Turning at up to 2,000 turns a minute, this shaft drives a 59 mm long nut through 4.762 mm balls that run on a 25 mm centre circle with a 7.5 mm right-hand lead, are 0.002 mm oversize and must bear on both flanks at 45°, with thrust up to 13 kN either way. The nut's ball deflectors reach in to a radius of 12.3 mm, and the roof of their channel is at 17.1 mm where a ball crosses the shaft's crest. The customer turns a 17 mm journal, 25 mm long, on each end and then needs 80 mm of travel plus a spare turn at both ends; the shop, which makes 10,000 a year, can neither grind threads nor turn hardened steel.

Two demands pull apart: a hard ball track, and ends that a customer can still turn. Nitrided 31CrMoV9 answers both. The groove is chased to size in tempered bar, and the skin is only 0.5 mm deep. Below the 20.1 mm root a soft core of 19.1 mm remains for the 17 mm journals, once the customer has cut through the skin.

The length is 50 mm of journals, 59 of nut, 80 of travel and 15 of spare turns: 204 mm. The groove runs from end to end, so the tool needs no run-out.

Its section is a gothic arch of two 2.55 mm arcs, which puts a contact on each flank. The 24 mm crest clears the deflectors by 0.3 mm and gives a crossing ball 17.1 − 12 − 4.76 = 0.34 mm of headroom. Crest edges are rounded 0.8 mm, and 1 mm end chamfers remove the knife edge where the thread runs out. The rear end has a 60° centre hole for the tailstock. A 0.1 mm deep line follows the crest.

The model, in build123d:

```python
"""Screw shaft."""

from math import cos, hypot, isclose, pi, radians, sin, sqrt, tan
from build123d import *

LEAD = 7.5
PITCH_R = 25 / 2  # ball centres, ISO 3408 nominal diameter 25
BALL_D = 4.762
ARCH_R, CREST_R = 2.55, 0.8  # chased to form, nitrided and polished, for want of a thread roller or grinder
CONTACT_ANGLE, PRELOAD = 45, 0.002  # the balls are this much oversize and bear on all four flanks: no backlash, about 450 N
SKEW = hypot(1, sin(radians(CONTACT_ANGLE)) * LEAD / (2 * pi * PITCH_R))  # a ball's path is wider in a plane through the axis
ARCH_SHIFT = (ARCH_R - SKEW * (BALL_D - PRELOAD) / 2) * cos(radians(CONTACT_ANGLE))
RUN_OUT = 0.05  # a groove's rounded edge ends this far clear of the land
SHAFT_D, SHAFT_L = 24, 204
SHAFT_EDGE = 1  # takes the knife edge off the crest where it runs out
SHAFT_FRONT = 74.5  # stands out before the nut's front face
SEAM_DEPTH, SEAM_TIP, SEAM_ANGLE = 0.1, 0.1, 60  # the fine line along the crest
CENTRE_D = 4  # 60 degree centre hole in the rear end
CENTRE_DEPTH = CENTRE_D / 2 / tan(radians(30))
POCKET_Z, POCKET_ANGLE = 43.5, 90  # the nut's rearmost deflector, from the nut's front face and from +X; the groove is phased to it
NUT_PHASE = (POCKET_Z + LEAD / 2 - LEAD * POCKET_ANGLE / 360) % LEAD
SHAFT_PHASE = (NUT_PHASE + SHAFT_FRONT) % LEAD


def groove_section(side, land, edge_r=0, gap=0):
    """The gothic arch of the shaft (side -1) or the nut (side 1) up to the radius land, smaller all round by gap."""
    r, centre, mouth = ARCH_R - gap, PITCH_R - side * ARCH_SHIFT, land - side * (RUN_OUT + gap)
    root = (centre + side * sqrt(r**2 - ARCH_SHIFT**2), 0)
    half = sqrt(r**2 - (mouth - centre) ** 2) - ARCH_SHIFT
    with BuildSketch() as section:
        with BuildLine():
            RadiusArc((mouth, half), root, side * r)
            RadiusArc(root, (mouth, -half), side * r)
            Line((mouth, -half), (mouth, half))
        make_face()
        if edge_r:
            with Locations((mouth - side / 2, 0)):
                Rectangle(1, 2 * (ARCH_R + edge_r))
            fillet([v for v in vertices() if isclose(abs(v.Y), half)], edge_r + gap)
    return Plane.XZ * section.face()


def coil(section, degrees=360):
    """The section swept along the lead."""
    return Solid.sweep(section, Edge.make_helix(LEAD, LEAD * degrees / 360, PITCH_R), is_frenet=True)


def thread(section, phase, length):
    """One turn of the section at each lead, from z = 0 to length."""
    turn = coil(section)
    starts = [phase + k * LEAD for k in range(-2, int(length / LEAD) + 2)]
    return [Pos(Z=z) * turn for z in starts if -1.5 * LEAD < z < length + LEAD / 2]


with BuildSketch(Plane.XZ) as seam:
    with Locations((SHAFT_D / 2, 0)):
        mouth = SEAM_TIP + 4 * SEAM_DEPTH * tan(radians(SEAM_ANGLE / 2))
        Trapezoid(mouth, 2 * SEAM_DEPTH, 90 - SEAM_ANGLE / 2, rotation=90)
with BuildPart() as shaft:
    with BuildSketch():
        Circle(SHAFT_D / 2)
    extrude(amount=SHAFT_L)
    chamfer(edges().filter_by(GeomType.CIRCLE), SHAFT_EDGE)
    with Locations((0, 0, SHAFT_L - CENTRE_DEPTH / 2)):
        Cone(0, CENTRE_D / 2, CENTRE_DEPTH, mode=Mode.SUBTRACT)
    add(thread(groove_section(-1, SHAFT_D / 2, CREST_R), SHAFT_PHASE, SHAFT_L), mode=Mode.SUBTRACT)
    add(thread(seam.sketch.face(), SHAFT_PHASE - LEAD / 2, SHAFT_L), mode=Mode.SUBTRACT)

result = shaft.part
```
